- This plate carries a robot's base reducer inside its welded stand, and holds the post that stops the swing.
- Datum: the swing axis, and the plane on which the reducer's flange sits.
- Frame: four rails form a square with 450 mm between inner faces. They reach from 65 mm below the plane to 25 mm above it, where a cover plate begins.
- Reducer: body 310 mm, passing down through the plate; flange 347 mm; 18 M12 screws on a 329 mm circle.
- Stop post: 220 mm from the axis, at 135° or 225°. It comes up from below, needs a 74 mm hole, and its foot has four M12 screws on a 98 mm circle.
- Loads: 5.6 kN m tilting, 4.8 kN m twisting; in a crash, 100 kN sideways on the post, 43 mm above the plane.
- The reducer needs a flat, square seat once the frame is welded.
- 60 a year.

Flatness after welding decides how this plate is made. It is cut from 30 mm S235 as a 450 mm square that fills the frame, and welded in. Only then is the seat faced, 2 mm deep over 352 mm, and the 310 mm bore and the post holes cut in the same set-up. Seat and bore are square to each other whatever the welds have pulled.

28 mm remain under the flange, so each M12 thread is more than twice its diameter long. The 4.8 kN m of twist is only 4,800/(18 x 0.1645) = 1.6 kN a screw, which friction under the flange takes.

Both rear corners have a post hole and threads, so the post can go in either, or a second one can narrow the swing. Eight 8 mm holes near the edges take the screws that hold the welded plate on a fixture inside the frame while it is machined.

The model, in OpenSCAD:

```openscad
// Seat plate; z = 0 on its underside, 28 below the plane on which the reducer's flange sits.

$fn = 96;
eps = 0.01;

TOOLING = 8;  // holes by which the plate is screwed to a fixture for machining
THREAD = 12;
RAIL_L = 450;
CORNER_R = 5;
J1_BODY = 310;
J1_FLANGE = 347;
J1_PCD = 329;
J1_BOLTS = 18;
STOP_R = 220;
POST_ANGLES = [135, 225];
POST_HOLE = 74;
POST_PCD = 98;
SEAT_T = 30;
SEAT_FACED = 28;
LEAD = 1;  // chamfer at the mouth of a fit

module circle_of(count, pcd, start = 0) {
    for (k = [0 : count - 1])
        rotate([0, 0, start + 360 * k / count])
            translate([pcd / 2, 0, 0])
                children();
}

module corners_of(x, y) {
    for (i = [-1, 1], j = [-1, 1])
        translate([i * x, j * y, 0])
            children();
}

module outline() {
    offset(r = CORNER_R)
        square(RAIL_L - 2 * CORNER_R, center = true);
}

// a through hole from z = 0 up to a chamfered mouth at z = depth
module bore(d, depth, lead) {
    r = d / 2;
    rotate_extrude()
        polygon([
            [0, -eps],
            [r, -eps],
            [r, depth - lead],
            [r + lead + eps, depth + eps],
            [0, depth + eps]
        ]);
}

module drill(d) {
    translate([0, 0, -1])
        cylinder(d = d, h = SEAT_T + 2);
}

difference() {
    linear_extrude(SEAT_T)
        outline();

    // seat of the reducer
    translate([0, 0, SEAT_FACED])
        cylinder(d = J1_FLANGE + 5, h = SEAT_T - SEAT_FACED + 1, $fn = 360);
    bore(J1_BODY, SEAT_FACED, LEAD, $fn = 360);

    // posts, each with its four screws
    for (angle = POST_ANGLES)
        rotate([0, 0, angle])
            translate([STOP_R, 0, 0]) {
                bore(POST_HOLE, SEAT_T, LEAD, $fn = 180);
                circle_of(4, POST_PCD, 45)
                    drill(THREAD);
            }

    corners_of(205, 90)
        drill(TOOLING);
    corners_of(90, 205)
        drill(TOOLING);

    circle_of(J1_BOLTS, J1_PCD)
        drill(THREAD);
}
```
